Background: an expanding mandrel carries a yarn bobbin by its core. It bolts to the front of this plate, and the air cylinder that works it bolts to the back. Yearly need: 12.

Datum: centre of the front face.

- Mandrel: flange 120 mm across, a 62.95 mm spigot 3.5 mm long, and six M8 screws on a 100 mm circle, the first at 30 degrees from the horizontal (ISO 9409-1-100-6-M8).
- Cylinder: 54.5 mm square, four M5 screws at the corners of a 38 mm square. A 20.6 mm shank runs through on the axis.
- Frame: two upright 5 mm steel side plates are welded to the back, inner faces 116 mm apart, along 124 mm.
- Loads: 490 N down and 440 N sideways, both 232 mm in front of the plate; the cylinder pushes with up to 815 N.

The plate is laser-cut from 15 mm S355, which welds to the frame. Only the register has to be accurate, so only that is bored: 63 mm across and 4 mm deep, a little deeper than the spigot, so the flange seats on its face.

The thickness follows from the threads. The cylinder's M5 holes come up beneath the register, where 15 - 4 = 11 mm is left, almost 14 turns. The M8 holes run through the full 15 mm. The downward load pulls on the most loaded of them with about 2 x 114 N m / (6 x 0.05 m) = 760 N.

The outline is 140 mm square with 6 mm corners. It stands 10 mm beyond the flange, and 7 mm beyond the side plates' outer faces, which leaves a ledge for the weld. A 24 mm hole lets the moving shank pass with 1.7 mm all round.

CAD program (CadQuery, mm):

```python
"""Mandrel plate. The origin is the centre of the back face; z points forward, and the front face lies at z = 15."""

import cadquery as cq

MANDREL_PLATE = 140
MANDREL_PLATE_T = 15
FLANGE_CIRCLE = 100
SPIGOT_D = 63
SPIGOT_L = 4
CYLINDER_GRID = 38
ROD_HOLE = 24

plate = (
    cq.Workplane("XY")
    .box(MANDREL_PLATE, MANDREL_PLATE, MANDREL_PLATE_T, centered=(True, True, False))
    .edges("|Z")
    .fillet(6)
)

# spigot recess with its lead-in chamfer
plate = (
    plate.faces(">Z")
    .workplane()
    .hole(SPIGOT_D, SPIGOT_L)
    .faces(">Z")
    .edges(cq.selectors.RadiusNthSelector(-1))
    .chamfer(0.5)
)

# rod hole, flange bolts and cylinder bolts
result = (
    plate.faces(">Z")
    .workplane(origin=(0, 0, MANDREL_PLATE_T))
    .tag("front")
    .hole(ROD_HOLE)
    .workplaneFromTagged("front")
    .polarArray(FLANGE_CIRCLE / 2, 30, 360, 6)
    .hole(8)
    .workplaneFromTagged("front")
    .rarray(CYLINDER_GRID, CYLINDER_GRID, 2, 2)
    .hole(5)
)
```
